- Drops behind a latch bolt when the door is shut, so that the bolt can't be pushed back.
- Datum: latch axis and faceplate front, + into the door.
- Barrel: 20.6 mm bore; back wall from 33.7 to 34.5 mm, which may be slotted.
- Bolt: its ledge faces rearward at 13 mm. The catch must come within 4 mm of push.
- Lifting ramps: on a plunger, 3.7 to 8 mm inside the axis, and on a retractor, 1.3 to 3.3 mm inside it. Both lift to 6 mm above the axis; the plate must fall about 1.8 mm from there.
- Bolt spring: 4.8 mm inside diameter, axis 3.5 mm outside the latch axis, pushing rearward with 2.5 to 5 N. It ends at 27.3 mm and needs a seat.
- No separate return spring.
- 200,000 cycles, greased; 200,000 pieces a year.

The bolt spring has to push on something, so I let it push on this plate and tilt it. That saves a spring and a pivot pin.

It is a 1.2 mm DC01 stamping with one bend, case-hardened because ramps rub it at every opening. A 3.2 mm wide tab rocks in a slot of the barrel's back wall, 6 mm above the axis. The spring pushes on a cheek bent down from the plate, below that pivot, and so presses the toe down with 2.5 x 6 / 16.5 = 0.9 N. A tongue on the cheek, 4.2 mm wide, centres the spring.

The toe starts at 16.2 mm, so the bolt moves 3.2 mm before it is caught. It reaches 7 mm to the inside, over both ramps. They lift it at one side only, which would roll the plate, so a second tab on the cheek slides in the wall and keeps it level.

CAD program (CadQuery, mm):

```python
"""Stop plate. The bolt spring presses on its cheek and tilts its toe down behind the bolt. The cheek's tab slides in the barrel's wall and keeps the toe level.

The origin is on the latch axis, 60 mm behind the faceplate's front: x runs into the door, y to the outside and z up."""

import cadquery as cq

CUP_T = 0.8
STRIP_T = 1.2
STRIP_BEND = 0.6
PLAY = 0.1
BARREL_X = -25.5
SPRING_Y = 3.5
TOE_X = -43.8
TOE_L = 2
TOE_Y = -7
LIFTED = 6
STRUT_Y, PIVOT_Y, PIVOT_W, PIVOT_L, HEEL_Y, HEEL_L = -1, -0.1, 3.2, 3, 4.8, 2  # its strut and pivot
CHEEK_X, CHEEK_L, CHEEK_Z, SPIGOT_L, SPIGOT_W, GUIDE_W = -32.7, 3, -3.2, 4, 4.2, 2  # its spring seat and guide tab
WALL_X = BARREL_X - CUP_T

CHEEK_Y = SPRING_Y + STRIP_T / 2
STRUT_EDGE = CHEEK_Y - STRIP_T - STRIP_BEND
STOP_PLATE = [(TOE_X + 2 * TOE_L, STRUT_EDGE), (TOE_X + TOE_L, CHEEK_Y), (TOE_X, CHEEK_Y),  # guided by the bolt's tail
              (TOE_X, TOE_Y), (TOE_X + TOE_L, TOE_Y), (TOE_X + TOE_L, STRUT_Y),
              (WALL_X, STRUT_Y), (WALL_X, PIVOT_Y), (WALL_X + PIVOT_L, PIVOT_Y), (WALL_X + PIVOT_L, PIVOT_Y + PIVOT_W),
              (WALL_X, PIVOT_Y + PIVOT_W), (WALL_X, HEEL_Y), (WALL_X - HEEL_L, HEEL_Y), (WALL_X - HEEL_L, STRUT_EDGE)]
SPIGOT = [(CHEEK_X, -SPIGOT_W / 2), (CHEEK_X, SPIGOT_W / 2),
          (CHEEK_X - SPIGOT_L, (SPIGOT_W - 1) / 2), (CHEEK_X - SPIGOT_L, -(SPIGOT_W - 1) / 2)]
GUIDE = [(CHEEK_X, GUIDE_W / 2), (CHEEK_X, -GUIDE_W / 2),
         (BARREL_X + 2 * PLAY, -GUIDE_W / 2), (BARREL_X + 2 * PLAY, GUIDE_W / 2)]

top = LIFTED + STRIP_T
bend_z = LIFTED - STRIP_BEND

# the corners on the barrel's wall stay sharp
plate = (
    cq.Workplane("XY", origin=(0, 0, LIFTED))
    .polyline(STOP_PLATE).close()
    .extrude(STRIP_T)
    .edges("|Z").filter(lambda e: abs(e.Center().x - WALL_X) > 0.1)
    .fillet(STRIP_BEND)
)

cheek = (
    cq.Workplane("YZ", origin=(CHEEK_X, 0, 0))
    .moveTo(STRUT_EDGE, top)
    .radiusArc((CHEEK_Y, bend_z), STRIP_T + STRIP_BEND)
    .lineTo(CHEEK_Y, CHEEK_Z)
    .lineTo(CHEEK_Y - STRIP_T, CHEEK_Z)
    .lineTo(CHEEK_Y - STRIP_T, bend_z)
    .radiusArc((STRUT_EDGE, LIFTED), -STRIP_BEND)
    .close()
    .extrude(CHEEK_L)
)

cheek_inside = cq.Workplane("XZ", origin=(0, CHEEK_Y - STRIP_T, 0))
spigot = (
    cheek_inside.polyline(SPIGOT).close()
    .extrude(-STRIP_T, combine=False)
    .edges("|Y and <X").fillet(1)
)
guide = (
    cheek_inside.polyline(GUIDE).close()
    .extrude(-STRIP_T, combine=False)
    .edges("|Y and >X").fillet(STRIP_BEND)
)

result = plate.union(cheek).union(spigot).union(guide)
```
